To halve the voltage on its insulators, a resistor bank's metal frame must be held at the potential of the middle of the resistor string. The connection runs from an M5 bolt in the string's middle link to an M5 hole in the frame's foot, 84 mm away on the level; the link's upper face lies 1 mm below the foot's underside, and both are free for 20 mm round the bolts. It carries no load current, sits in hot air beside the elements, and must accept about 1 mm of error in the distance. One goes into each bank, 150 a year.

A wire with two lugs would do, but its insulation would age in this heat and it would need crimping. A bare strip has neither problem.

The 1 mm step between the faces settles the rest. A flat strip of 1 mm stainless lies on the link and under the foot, and touches both without a bend. It is laser cut and tumbled, with 3 mm corner radii.

The strip is 14 mm wide and 102 mm long, which leaves 9 mm beyond each bolt centre. Both holes are slots of 8 x 5.5 mm along the strip. Each gives an M5 bolt 1.5 mm either way, so the two together cover the error in distance with some to spare. With no load current, the section needs no calculation.

The part in build123d (millimetres):

```python
"""Frame tie. Holds frames and rods at the middle of the string, so that no end insulator sees over 1200 V."""

from build123d import *

M5_HOLE = 5.5
TUBE_L = 400
TURNS = 340
WIRE_PITCH = 1
WINDING_L = TURNS * WIRE_PITCH
BAND_MARGIN = 5
BAND_W = 14
EAR_ROUND = 3
BAND_AT = WINDING_L / 2 + BAND_MARGIN + BAND_W / 2
END_L = 36
MICA_T = 1
FRAME_Y = TUBE_L / 2 + END_L + MICA_T
LINK_T = 1
LINK_SLOT = 8
CLIP_AT = 29
TIE_L = FRAME_Y + CLIP_AT - BAND_AT

with BuildPart() as tie:
    with BuildSketch():
        RectangleRounded(BAND_W, TIE_L + BAND_W + 4, EAR_ROUND)
        with GridLocations(0, TIE_L, 1, 2):
            SlotOverall(LINK_SLOT, M5_HOLE, rotation=90, mode=Mode.SUBTRACT)
    extrude(amount=LINK_T)

result = tie.part
```
